Four corner posts tie together the base, deck and end hoops of a small indoor transport cart; 400 are needed a year. Measured from the floor, clamp joints for 28 mm pipe, each 36 mm wide, grip the post at 210, 610, 845 and 1250 mm, and a guard's hinge sleeve with a 28.3 mm bore slides down from the top to sit between 863 and 960. The post carries up to 500 N from the deck. A person may push with 250 N along the cart at 845, where nothing braces the post above the deck joint, and the raised guard may add 100 N and a 92 N m couple sideways at 910, between cross pipes at 845 and 1250. Its foot must stay at least 100 mm above the floor, and its top may not stand above the highest joint.

The joints fix the outside at 28 mm, and the sleeve wants a smooth pipe from the top down. So this is plain S235 tube, sawn to length and powder coated, with no hole to weaken it or to line up.

The wall is what I choose. At 1 mm the section modulus is 553 mm³. The push gives 250 × 235 = 59 N m at the deck joint, or 106 MPa. The guard's couple gives 92 × 340/405 = 77 N m, 140 MPa, and its 100 N adds about 10. Both stay under 235. The 500 N from the deck adds 6 MPa.

The top ends flush with the highest joint's band, at 1250 + 18 = 1268 mm. The foot is at 148, which makes the post 1120 mm long.

The part in CadQuery (millimetres):

```python
"""Post. It stands along z; z = 0 is its foot, 148 above the floor."""

import cadquery as cq

PIPE, PIPE_WALL = 28, 1
Z_FOOT = 148
Z_TOP = 1250
BAND = 36
d = PIPE
wall = PIPE_WALL
length = Z_TOP + BAND / 2 - Z_FOOT

result = cq.Workplane("XY").circle(d / 2).circle(d / 2 - wall).extrude(length)
```
